The dry stern motor of an underwater vehicle needs a front cover that also carries the shaft's thrust.
- Datum: the end face of the motor housing, flush with a plastic cone's face round it. Aft is positive.
- Housing: bore 66.07 mm; stator from +8 mm; six M4 threads on a 75 mm circle at 0, 60, 120, 180, 230 and 310 degrees; a 6 mm drain 37.5 mm below the axis, at 270 degrees.
- Cone: recess 114 mm across, 18 mm deep; two M4 threads, 48 mm either side of the axis.
- Two matched 12 × 28 × 8 mm angular-contact bearings sit against a shaft shoulder at +3.7 mm. Behind it the shaft is 16 mm across.
- A 36 mm square plate clamps their outer rings from the front, with four M3 screws at ±13.5 mm.
- The motor lead's plug needs a 12 mm passage, 25 mm above the axis.
- Thrust: 230 N forward with water pressure, 160 N aft.
- Drained water must get out to a leak probe in front. Five a year.

Rotor and stator must run true to each other, so the bearing seat must share its axis with the pilot that centres the cover: it is bored with the pilot held in soft jaws. That makes this a turned piece, in 6061 like its housing.

The flange is 106 mm across and 12 mm thick. It spans both housing and cone, so the screws draw them together. A 66 mm pilot enters the housing by 6 mm and stops 2 mm short of the stator.

The 28 mm seat ends at +3.7 mm. The 16 mm of bearings so stand 0.3 mm proud, and the plate clamps the rings, not the cover. Forward thrust goes to its four M3 screws, 58 N each. Aft thrust meets a 2.3 mm shoulder with a 23 mm opening: 160 / (π × 28 × 2.3) = 0.8 MPa in shear.

Holes of 12 mm and 6 mm pass the lead and the drain. The uneven screw circle lets the cover go on only with the drains in line.

The model, in CadQuery:

```python
"""Motor cover."""

from math import cos, radians, sin, tan
import cadquery as cq

PITCH = {3: 0.5, 4: 0.7, 5: 0.8, 6: 1.0, 8: 1.25, 10: 1.5, 20: 1.5}
CORE = {3: 2.5, 4: 3.3, 5: 4.2, 6: 5.0, 8: 6.8, 10: 8.5, 20: 18.5}
CLEAR = {3: 3.4, 4: 4.5, 5: 5.5, 6: 6.6, 8: 9.0}
EDGE = 0.4  # broken edges


def tapped(m, screw):
    """A blind thread along x for a screw that enters so far, from 1 over its mouth; threads are plain, at the major diameter."""
    r = CORE[m] / 2
    depth = round(screw + 3.3 * PITCH[m], 1)
    tap_depth = round(screw + 1.6 * PITCH[m], 1)
    half = [(-1, 0), (-1, m / 2), (tap_depth, m / 2), (tap_depth, r), (depth, r), (depth + r / tan(radians(59)), 0)]
    return cq.Workplane("XY").polyline(half).close().revolve(360, (0, 0), (1, 0))


def polar(r, a):
    return (r * cos(radians(a)), r * sin(radians(a)))


def corners(x, y):
    return [(a, b) for a in (-x, x) for b in (-y, y)]


STERN_STATOR = (37, 66, 44)
STERN_BEARING, REAR_X = (12, 28, 8), 65  # bore, outside and width of each bearing; where another like them starts, at the housing's rear
COVER_R, COVER_T, COVER_LIP = 53, 12, 6
THRUST_X = [-COVER_T - 0.3 + k * STERN_BEARING[2] for k in range(3)]  # front, middle and rear faces of the bearing pair
BEARING_SHOULDER_R = 11.5
COVER_LEAD_Z, COVER_LEAD_D = 25, 12  # the lead passes with its plug on
SUMP = (REAR_X - 10, 7, 37.5)
DRAIN_D = 6
DRAIN_Z = -SUMP[2]
COVER_SCREWS = [polar(37.5, a) for a in (0, 60, 120, 180, 230, 310)]  # uneven, so that the housing goes on only with its drain behind the cover's
CONE_SCREWS = [(48, 0), (-48, 0)]
RETAINER_SCREWS = corners(13.5, 13.5)
COVER_OUT = [(-COVER_T, COVER_R - EDGE), (EDGE - COVER_T, COVER_R), (0, COVER_R), (0, STERN_STATOR[1] / 2), (COVER_LIP - 0.5, STERN_STATOR[1] / 2), (COVER_LIP, STERN_STATOR[1] / 2 - 0.5)]
COVER_IN = [(-COVER_T, STERN_BEARING[1] / 2 + EDGE), (EDGE - COVER_T, STERN_BEARING[1] / 2), (THRUST_X[2], STERN_BEARING[1] / 2), (THRUST_X[2], BEARING_SHOULDER_R), (COVER_LIP, BEARING_SHOULDER_R)]

# the front face, seen from ahead: x to -y, y to z
front = cq.Workplane(cq.Plane(origin=(-COVER_T, 0, 0), xDir=(0, -1, 0), normal=(-1, 0, 0)))

cover = cq.Workplane("XY").polyline(COVER_OUT + COVER_IN[::-1]).close().revolve(360, (0, 0), (1, 0))
cover = cover.copyWorkplane(front).pushPoints(COVER_SCREWS + CONE_SCREWS).hole(CLEAR[4])
cover = cover.copyWorkplane(front).pushPoints([(0, COVER_LEAD_Z)]).hole(COVER_LEAD_D)
cover = cover.copyWorkplane(front).pushPoints([(0, DRAIN_Z)]).hole(DRAIN_D)

retainer_thread = tapped(3, 6)
for y, z in RETAINER_SCREWS:
    cover = cover.cut(retainer_thread.translate((-COVER_T, y, z)))

result = cover
```
